One axle design is to serve both the hip and the knee of a walking robot: 400 a year. All positions are from its middle.

- It is fixed in the inner link, whose Ø16 bore reaches to ±15 mm at the hip and ±24 mm at the knee.
- The thigh swings round it on drawn-cup needle bearings for a 16 mm shaft. The needles run directly on the axle. Their cups reach from 22 to 34 mm on each side at the hip and from 31 to 43 mm at the knee.
- The inner link has an M5 thread at right angles to the axle, over its middle.
- The thigh's outer faces lie at ±43 mm, and leads pass close outside them.
- Worst load: 4.9 kN on each bearing, with swings of up to 145°.
- It must slide out sideways for service.

Needles running straight on the axle make it a bearing race, so it is 100Cr6, hardened through and ground to 16 mm.

The bearing's centre lies 13 mm from the end of the inner link's bore, at hip and knee alike. Bending there is 4900 × 13 = 63,700 N mm, and over a section modulus of 402 mm³ that is 158 MPa.

A length of 86 mm carries the outermost needles to their ends and stops flush with the thigh. The full diameter ends at 42.4 mm, under the cups' rims and past the needles. But for one groove it is plain from end to end, with 0.6 mm chamfers, so it slides in from either side.

A groove round the middle, 5.3 mm wide and 13 mm across its floor, takes the M5 set screw at any angle. Even if the whole bending moment reached it, the stress would be about 295 MPa before the notch effect. Its floor corners are rounded 0.5 mm, since a sharp corner in hard steel would start a crack.

The part in CadQuery (millimetres):

```python
"""Leg axle."""

import cadquery as cq

MAIN_PIN = 16
AXLE_L = 86
AXLE_GROOVE = (13, 5.3, 0.5)

floor, width, corner = AXLE_GROOVE

groove = (
    cq.Workplane("XY")
    .circle((MAIN_PIN + 1) / 2)
    .circle(floor / 2)
    .extrude(width / 2, both=True)
)

axle = (
    cq.Workplane("XY")
    .circle(MAIN_PIN / 2)
    .extrude(AXLE_L / 2, both=True)
    .faces("<Z or >Z")
    .edges()
    .chamfer(0.6)
    .cut(groove)
    .edges(cq.selectors.RadiusNthSelector(0))
    .fillet(corner)
)

result = axle
```
